Each flank of a shelf carrier needs a removable panel over its drive wheel, 4,000 a year in all. Take the centre line, the wheel axle and the floor as datum. The flank bulges on a 2,500 mm radius to 415 mm out, and the wheel's outer face is 380 mm out. Front and rear aprons end 335 mm from the axle, with their tops at 73.5 mm. Above them the end panels' edges slant from 262 mm at 75 high to 314 mm at 233 high. Brackets 384 mm out, 244 mm either side of the axle, take 4.2 mm tapping screws at heights 70 and 200 mm. The top cover's lip lies at 222 mm, just inside the panel, and needs support; a foot can put 800 N on it, spread along the flank. The floor has steps up to 5 mm.

The panel hides the wheel and has to come off quickly for service, so it hangs on four screws and nothing else. Their heads face inward, though, so it is not quick yet: the turntable's disc (twelve screws) and both top covers (eight) come off first, then the panel with its brackets, by four M6 screws in their feet. Before the mould is cut, the four screws must be turned round: M5 from outside, sunk in wider bosses with slotted holes like the end panels', into M5 nuts pressed into the brackets. The panel then comes off sideways by those four, and disc and covers stay on. The model still has the old bosses for the tapping screws. I mould it in ABS with a 4 mm wall and paint it. The inner face clears the wheel by at least 29 mm.

Its outline follows the neighbours with a 1.5 mm seam; along the slant it is only 1.0 mm at the foot and 1.3 mm at the top. It is 667 mm long at the hem, steps in under the end panels, then slants along them. The hem is 27 mm above the floor, far above a 5 mm step. The top edge slopes from about 260 mm in the middle down towards the ends, as the carrier's shoulder does.

Four bosses reach about 15 mm inward to the brackets, with 3.4 mm holes for the tapping screws.

Six gussets, 2.4 mm thick and 27 mm high, reach 7 mm under the cover's lip. With the foot's load spread evenly, each takes 133 N and bends at 133 x 7 / 292 = 3 MPa. But a foot right above one gusset can put nearly all its load there, and that sets the height. A gusset only 12 mm high would bend at 800 x 7 / 58 = 97 MPa, over twice ABS's strength of about 40 MPa, and break. At 27 mm it bends at 800 x 7 / 292 = 19 MPa. A foot right above one gusset is still to be tested, bosses included.

CAD program (FreeCAD, mm):

```python
"""Side skirt."""

import math
import FreeCAD as App
import Part
from FreeCAD import Vector

LENGTH = 1090
WIDTH = 830
WALL, SEAM, DRAFT = 4, 1.5, 1  # moulded covers: wall, gap between two of them, degrees
NOSE = LENGTH / 2 - 5  # the bumper strip stands 5 proud
END_R, SIDE_R, CORNER_R = 480, 2500, 12
END_Y = NOSE - END_R  # centre of an end's arc
HEM_Z, BAND_Z = 27, 75  # lower edges of the apron and of the end panel above it
WELL_R, WELL_Z, SHOULDER_SLOPE = 397, 265, 0.29  # the shoulder falls away from the disc's well
LIP_Z = 222
REST_T = 2.4
REST_REACH = 7
REST_H = 27  # one gusset alone can bear a foot
SKIRT_REST_Y = (60, 190, 280)
BROW_Z = 233
WEDGE_TOP_Y, WEDGE_FOOT_Y, APRON_END_Y = 314, 262, 335  # where fascia and apron end on the sides
SKIRT_BOSS_X, SKIRT_BOSS_Y, SKIRT_BOSS_Z = 384, 244, (70, 200)
TAPER = math.tan(math.radians(DRAFT))


def polygon(points):
    return Part.Face(Part.makePolygon(points + points[:1]))


def turned(points):
    """The solid that an outline of (r, z) sweeps about z."""
    # drawn on the -x side, which keeps the seam off the skirt
    face = polygon([Vector(-r, 0, z) for r, z in points])
    return face.revolve(Vector(0, 0, 0), Vector(0, 0, 1), 360)


def plan(inset):
    """A plan of four arcs with rounded corners: ends about (0, -+END_Y), and sides concentric with the body's."""
    side_x = SIDE_R - WIDTH / 2
    apart = math.hypot(side_x, END_Y)
    # centre of a corner's round, and the directions in which it meets side and end
    end_r, side_r = END_R - CORNER_R, SIDE_R - CORNER_R
    turn = math.atan2(END_Y, side_x) + math.acos((side_r**2 + apart**2 - end_r**2) / (2 * side_r * apart))
    x, y = side_r * math.cos(turn) - side_x, side_r * math.sin(turn)
    lean = math.atan2(y - END_Y, x)
    r = CORNER_R - inset
    (ax, ay), (mx, my), (bx, by) = [
        (x + r * math.cos(a), y + r * math.sin(a)) for a in (turn, (turn + lean) / 2, lean)
    ]
    arcs = [
        ((ax, -ay), (WIDTH / 2 - inset, 0), (ax, ay)),
        ((ax, ay), (mx, my), (bx, by)),
        ((bx, by), (0, NOSE - inset), (-bx, by)),
        ((-bx, by), (-mx, my), (-ax, ay)),
    ]
    edges = []
    for s in (1, -1):
        for arc in arcs:
            edges.append(Part.Arc(*[Vector(s * px, s * py, 0) for px, py in arc]).toShape())
    return Part.Face(Part.Wire(edges))


def hull(inset, z0=-20, z1=300):
    """The body's upright walls, as a solid that lies so far inside the skin."""
    return plan(inset).translated(Vector(0, 0, z0)).extrude(Vector(0, 0, z1 - z0))


def shoulder_z(r):
    return WELL_Z - SHOULDER_SLOPE * (r - WELL_R)


def peg(seat, d, length):
    """A drafted round that is d across at its seat and widens along +x."""
    return Part.makeCone(d / 2, d / 2 + length * TAPER, length, seat, Vector(1, 0, 0))


def core_pin(seat, d, length):
    """A drafted round that is d across at its seat and narrows along +x."""
    return Part.makeCone(d / 2, d / 2 - length * TAPER / 2, length, seat, Vector(1, 0, 0))


def rest(tip, length, high):
    """A gusset that the top cover's lip bears on. It grows from its tip along +x into its wall."""
    half = (REST_T - length * TAPER) / 2
    wires = []
    for reach in (0, length):
        grow = reach * math.tan(math.radians(DRAFT / 2))
        y, top, bottom = half + grow, grow, -high - grow
        corners = [(-y, bottom), (y, bottom), (y, top), (-y, top), (-y, bottom)]
        wires.append(Part.makePolygon([tip + Vector(reach, u, v) for u, v in corners]))
    return Part.makeLoft(wires, True, True)


def wedge_y(z):
    """The slanted seam between a fascia and a skirt."""
    return WEDGE_FOOT_Y + (WEDGE_TOP_Y - WEDGE_FOOT_Y) * (z - BAND_Z) / (BROW_Z - BAND_Z)


def make_side_skirt():
    """The skirt on the +x side."""
    half = [
        (APRON_END_Y - SEAM, HEM_Z),
        (APRON_END_Y - SEAM, BAND_Z - SEAM),
        (WEDGE_FOOT_Y - SEAM, BAND_Z - SEAM),
        (wedge_y(270) - SEAM, 270),
    ]
    points = half + [(-y, z) for y, z in reversed(half)]
    skirt = polygon([Vector(370, y, z) for y, z in points]).extrude(Vector(50, 0, 0))
    skirt = skirt.common(hull(0))
    skirt = skirt.common(turned([(0, 0), (560, 0), (560, shoulder_z(560)), (0, shoulder_z(0))]))
    skirt = skirt.cut(hull(WALL))

    seats = [Vector(SKIRT_BOSS_X, s * SKIRT_BOSS_Y, z) for s in (-1, 1) for z in SKIRT_BOSS_Z]
    skirt = skirt.multiFuse([peg(seat, 9, 16) for seat in seats]).removeSplitter()
    for seat in seats:
        skirt = skirt.cut(core_pin(seat, 3.4, 14))

    rests = []
    for y in SKIRT_REST_Y:
        tip = math.sqrt((SIDE_R - WALL - REST_REACH) ** 2 - y**2) - SIDE_R + WIDTH / 2
        for s in (-1, 1):
            rests.append(rest(Vector(tip, s * y, LIP_Z - REST_REACH * TAPER), REST_REACH + 1, REST_H))
    return skirt.multiFuse(rests).removeSplitter()


result = make_side_skirt()
Part.show(result)
```
